Design the seal that slides in the barrel of a 50 ml infusion syringe. All heights are from its rear face.

- Barrel: bore 28.0 mm, widening to 28.1 mm along the stroke, coated with silicone oil. The end wall is a 15° cone rising to the centre; at full delivery it meets the bore at 15 mm. Almost no liquid may stay in front of the seal.
- Rod: a 26.8 mm disc backs the rear face. Ahead of it stand a 20.0 mm neck and two 22.8 mm discs, at 2.2 to 3.8 mm and 11.6 to 13.2 mm, with 0.6 mm front chamfers. The front disc's centre rises to 13.7 mm. The seal must push on straight and have no play at 0.16 mm of travel an hour.
- Duty: hold 2 bar and a vacuum; start under 30 N, run under 15 N.
- Drug contact, no natural latex, ethylene oxide sterilised.
- Quantity: 30 million a year.

Synthetic polyisoprene rubber, 50 Shore A, seals by squeeze and contains no latex. Two narrow rings do the work: 28.7 mm across at the front, 28.6 mm at the rear, 11.3 mm apart so that the piston resists tilting. Between them the waist is 27 mm across and clears the bore, which keeps friction down. The rear ring lies over the rod's first disc, which backs it from inside.

The face has the end wall's 15° cone and lands flat on it, so hardly any liquid is trapped.

Inside, a 20.4 mm sleeve has a groove for each disc. The front groove is 1.4 mm wide for a 1.6 mm disc; that grip removes the play. The lip stretches from 20.4 to 22.8 mm, about 12%, as the discs pass, and its mouth is chamfered to lead them in.

Compression moulding with the parting at the rear face keeps flash off both rings; the soft sleeve stretches off its core.

CAD program (FreeCAD, mm):

```python
"""Piston."""

import math

import FreeCAD as App
import Part
from FreeCAD import Vector

BORE_R = 14
SLOPE = math.tan(math.radians(15))  # of the barrel's end wall and the piston's face
PISTON_L, WAIST_R, SKIRT_R = 15, 13.5, 13.7
RING_W, RING_RAMP, RING_FILLET, REAR_RING_Z, FRONT_RING_BACK = 0.4, 0.7, 0.3, 3, 0.5
FRONT_SQUEEZE, REAR_SQUEEZE = 0.35, 0.3  # of the rings by the bore
HEAD_R, HEAD_L, HEAD_RISE, HEAD_LEAD = 11.4, 13.2, 0.5, 0.6  # the rod's head, which hooks in just behind the face
HEAD_GRIP = 0.2  # the head's groove is narrower than the head, so that no motion is lost
NECK_R, BARB_Z, GROOVE_FILLET = 10.2, 2.2, 0.3  # the sleeve's bore, and the rod's barb under the rear ring
DISC_T = 1.6


def cone(r):
    """Rise of the end wall and of the piston's face, from the bore in to radius r."""
    return (BORE_R - r) * SLOPE


def profile(corners):
    """Face in the XZ plane through corners (r, z) or, where rounded, (r, z, fillet radius)."""
    points = [Vector(corner[0], 0, corner[1]) for corner in corners]
    edges = []
    starts, ends = [], []
    arcs = []
    for i, corner in enumerate(corners):
        p = points[i]
        if len(corner) == 2:
            starts.append(p)
            ends.append(p)
            arcs.append(None)
            continue
        radius = corner[2]
        back = (points[i - 1] - p).normalize()
        ahead = (points[(i + 1) % len(points)] - p).normalize()
        half = back.getAngle(ahead) / 2
        length = radius / math.tan(half)
        middle = p + (back + ahead).normalize() * (radius / math.sin(half) - radius)
        starts.append(p + back * length)
        ends.append(p + ahead * length)
        arcs.append(Part.Arc(starts[i], middle, ends[i]).toShape())
    for i, arc in enumerate(arcs):
        edges.append(Part.LineSegment(ends[i - 1], starts[i]).toShape())
        if arc:
            edges.append(arc)
    return Part.Face(Part.Wire(edges))


front_r, rear_r, front_z = BORE_R + FRONT_SQUEEZE, BORE_R + REAR_SQUEEZE, PISTON_L - FRONT_RING_BACK
hook_z, barb_top = HEAD_L - DISC_T + HEAD_GRIP, BARB_Z + DISC_T

# Skirt, rear ring, waist, front ring and face; then the cavity, with grooves for head and barb, and the lip
section = profile([
    (NECK_R + HEAD_LEAD, 0),
    (SKIRT_R, 0),
    (SKIRT_R, REAR_RING_Z - RING_W / 2 - RING_RAMP),
    (rear_r, REAR_RING_Z - RING_W / 2, RING_FILLET),
    (rear_r, REAR_RING_Z + RING_W / 2, RING_FILLET),
    (WAIST_R, REAR_RING_Z + RING_W / 2 + RING_RAMP),
    (WAIST_R, front_z - RING_W - RING_RAMP),
    (front_r, front_z - RING_W, RING_FILLET),
    (front_r, front_z, RING_FILLET),
    (SKIRT_R, PISTON_L + cone(SKIRT_R)),
    (0, PISTON_L + cone(0)),
    (0, HEAD_L + HEAD_RISE),
    (HEAD_R - HEAD_LEAD, HEAD_L),
    (HEAD_R, HEAD_L - HEAD_LEAD),
    (HEAD_R, hook_z, GROOVE_FILLET),
    (NECK_R, hook_z, GROOVE_FILLET),
    (NECK_R, barb_top + HEAD_R - NECK_R - HEAD_LEAD),
    (HEAD_R, barb_top - HEAD_LEAD),
    (HEAD_R, BARB_Z, GROOVE_FILLET),
    (NECK_R, BARB_Z, GROOVE_FILLET),
    (NECK_R, HEAD_LEAD),
])
piston = section.revolve(Vector(0, 0, 0), Vector(0, 0, 1), 360)

result = piston
Part.show(result)
```
